- One side wall of the camera guard on a racing quadcopter's nose; two alike face each other.
- Datum: y from the body's centre, nose negative; height from the floor plate's top.
- Floor plate: 2 mm thick, an arm beneath it, front edge at y = -42.5. It offers a square-ended slot, 6.2 x 1.8 mm, at y = -35.
- Roof plate: underside at 20.0, 1.6 mm thick, front edge at y = -37.6. Round-ended slots 1.8 mm wide: 5.6 long at y = -24.5, 4.6 long at y = -32.9. Screws beside the part pull both plates together.
- Two crossbars join the walls by M2 screws at (y, height) (-42.2, 26.7) and (-59.5, 2.2).
- Camera: an M2 side screw, to slide from y = -41 to -58 at heights of 13 to 17, and tilt.
- Boards behind reach y = -27 and height 14.
- A 50 N blow on the nose, shared by two walls.
- 4,000 a year, routed to ±0.1 mm.

The two plates can hold this wall by tabs alone, so it needs no bracket. It is flat 1.6 mm FR4, drilled and routed, which leaves 0.2 mm of play across each slot.

Its shoulders are 20.1 mm apart in a 20.0 mm gap, so the plates clamp it. Tolerances can use up that 0.1 mm, but the tabs still keep it captive.

The foot is 6 mm long and square-ended, with 0.1 mm of play each way. The roof tabs, 4.2 and 3.2 mm long, have about 0.2 mm each way before their corners touch the round slot ends, so a low blow reaches the foot first. On about 1.6 × 1.5 mm of flat end, 25 N gives 10 MPa. The foot is 1.8 mm deep and stays off the arm. Cutter reliefs beside every tab let the shoulders seat fully.

A 23.2 x 2.2 mm slot, sloping 12°, lets the camera slide and tilt. The nose reaches y = -65 mm to guard the lens. Six windows save weight, and the rear edge is cut back around the boards.

The model, in CadQuery:

```python
"""Cage cheek. One side of the camera cage, lying flat: its x is the frame's y, and its y the height over the main plate, which is the floor; the deck is the roof."""

import cadquery as cq

DECK_T = 1.6
CHEEK_T = 1.6
M2_CLEAR = 2.2
POST_L = 20
CAGE_NIP = 0.1  # the cheeks stand so much taller than the gap between the plates, so that the plates' screws clamp them
SHOULDER_H = POST_L + CAGE_NIP
BARS = [(-42.2, 26.7), (-59.5, 2.2)]
CHEEK_NOSE = [(-42.8, 0, 0), (-42.8, -1.3, 0.4), (-50.3, -1.3, 12), (-56.4, 2.2, 0.9), (-58.7, -0.8, 2), (-62.5, 2, 2), (-60.4, 4.8, 0.9),
              (-64.6, 11, 14), (-65.5, 19.7, 7), (-51.2, 31.9, 5.5), (-40.4, 28.5, 2.3), (-38.4, 22, 3), (-38.4, SHOULDER_H, 0.7)]
CHEEK_BACK = [(-20, SHOULDER_H, 0.4), (-20, 17.5, 1), (-28.4, 16.2, 3), (-30, 5, 6), (-28, 0, 0.4)]
CHEEK_WINDOWS = {
    "upper front": [(-59.6, 20.2, 0.9), (-51.2, 18.2, 0.9), (-51.2, 27.8, 1)],
    "top": [(-49.7, 18.2, 0.7), (-43.8, 27, 0.9), (-49.7, 28.7, 1.2)],
    "upper middle": [(-47.6, 16.9, 0.9), (-39.2, 15, 0.9), (-43.2, 24.6, 1)],
    "lower front": [(-61.3, 14.9, 1), (-59.4, 9.8, 4), (-44.6, 0.4, 1), (-51.2, 13, 1.5)],
    "lower rear": [(-47.8, 11.8, 1.2), (-43.3, 3.1, 1.2), (-33.2, 3.1, 1.2), (-32.6, 9.2, 1.2)],
    "upper rear": [(-39.4, 16.8, 0.7), (-31.2, 12.6, 0.8), (-30, 16.8, 0.8)],
}
CAMERA_AT, CAMERA_SLOPE, CAMERA_SLOT = (-49.7, 15.1), -12, (23.2, M2_CLEAR)  # for the camera's M2 side screws
DECK_TABS = [(-24.5, 5.6), (-32.9, 4.6)]  # y and length of the round-ended slot
TAB_SHORT = 1.4  # a deck tab is so much shorter than its slot, so that its corners clear the round ends
FOOT_Y, FOOT_L, FOOT_H = -35, 6, 1.8  # the tab in the main plate, whose square ends take a blow on the nose
TAB_LEAD_R = 0.3  # leads a tab into its slot
RELIEF_R = 0.7  # cutter relief beside the tabs and at the main plate's nose


def rounded(corners):
    """A plate of the cheek's thickness from its corners (x, y, radius)."""
    face = cq.Sketch().polygon([c[:2] for c in corners + corners[:1]])
    for x, y, radius in corners:
        if radius:
            face = face.vertices(cq.selectors.NearestToPointSelector((x, y, 0))).fillet(radius).reset()
    return cq.Workplane("XY").placeSketch(face).extrude(CHEEK_T)


tabs = [(y, slot - TAB_SHORT, SHOULDER_H, DECK_T - CAGE_NIP / 2) for y, slot in DECK_TABS] + [(FOOT_Y, FOOT_L, 0, FOOT_H)]
cheek = rounded(CHEEK_NOSE + CHEEK_BACK)
reliefs = [(CHEEK_NOSE[0][0] + RELIEF_R, 0)]
for y, length, seat, height in tabs:
    tab = cq.Workplane("XY").rect(length, 2 * height).extrude(CHEEK_T).edges("|Z").fillet(TAB_LEAD_R)
    cheek = cheek.union(tab.translate((y, seat, 0)))
    reliefs += [(y + side * (length / 2 + RELIEF_R), seat) for side in (-1, 1)]
cheek = cheek.cut(cq.Workplane("XY").pushPoints(reliefs).circle(RELIEF_R).extrude(CHEEK_T))
for window in CHEEK_WINDOWS.values():
    cheek = cheek.cut(rounded(window))
cheek = cheek.cut(cq.Workplane("XY").pushPoints([CAMERA_AT]).slot2D(*CAMERA_SLOT, CAMERA_SLOPE).extrude(CHEEK_T))
cheek = cheek.cut(cq.Workplane("XY").pushPoints(BARS).circle(M2_CLEAR / 2).extrude(CHEEK_T))

result = cheek
```
